Please design the short crosspiece between two posts of a display rack, 150 a year. The posts' facing sides are 115 mm apart, flat and 40 mm deep. A steel block, 20 × 20 mm, is welded on top at mid-length, and on the most heavily loaded crosspiece it carries a display shape's rear screw. The block's underside is 10 mm above the line where the crosspiece's axis meets the posts.

When a visitor leans 300 N on the shape's far end, the lever makes it 520 N down on the block. The rack is outdoors, within reach of hands, and is painted after welding.

Between two fixed posts this is a very short beam. With ends free to turn, the moment at its middle would be 520 N × 115 mm / 4 = 15 N m; the welded ends only lower it.

A 20 × 20 mm hollow section with a 1.5 mm wall has about 590 mm³ of section modulus, so it sees no more than about 25 MPa. The size follows the neighbours more than the load. Its top lies 10 mm above its axis, where the block has to sit, and its width equals the block's. Against the 40 mm deep posts it leaves 10 mm on both sides for a weld all round.

The closed section also resists twist if the shape is pulled fore or aft. S235 tube is sawn square to 115 mm and welded in, with no holes.

The part in FreeCAD (millimetres):

```python
"""Rack rail."""

"""A sawn tube, centred along z."""

import FreeCAD as App
import Part
from FreeCAD import Vector

TUBE = 20
TUBE_WALL = 1.5
LANE = 135


def rounded_bar(w, h, radius, length):
    """Bar centred on the origin, its long edges rounded."""
    bar = Part.makeBox(w, h, length, Vector(-w / 2, -h / 2, -length / 2))
    long_edges = [e for e in bar.Edges if e.BoundBox.ZLength > length / 2]
    return bar.makeFillet(radius, long_edges)


def box_section(w, h, wall, length):
    """Hollow section to EN 10219."""
    outer = rounded_bar(w, h, 2 * wall, length)
    inner = rounded_bar(w - 2 * wall, h - 2 * wall, wall, length)
    return outer.cut(inner)


RACK_RAIL_L = LANE - TUBE
w = TUBE
h = TUBE
wall = TUBE_WALL
length = RACK_RAIL_L

tube = box_section(w, h, wall, length)

result = tube
Part.show(result)
```
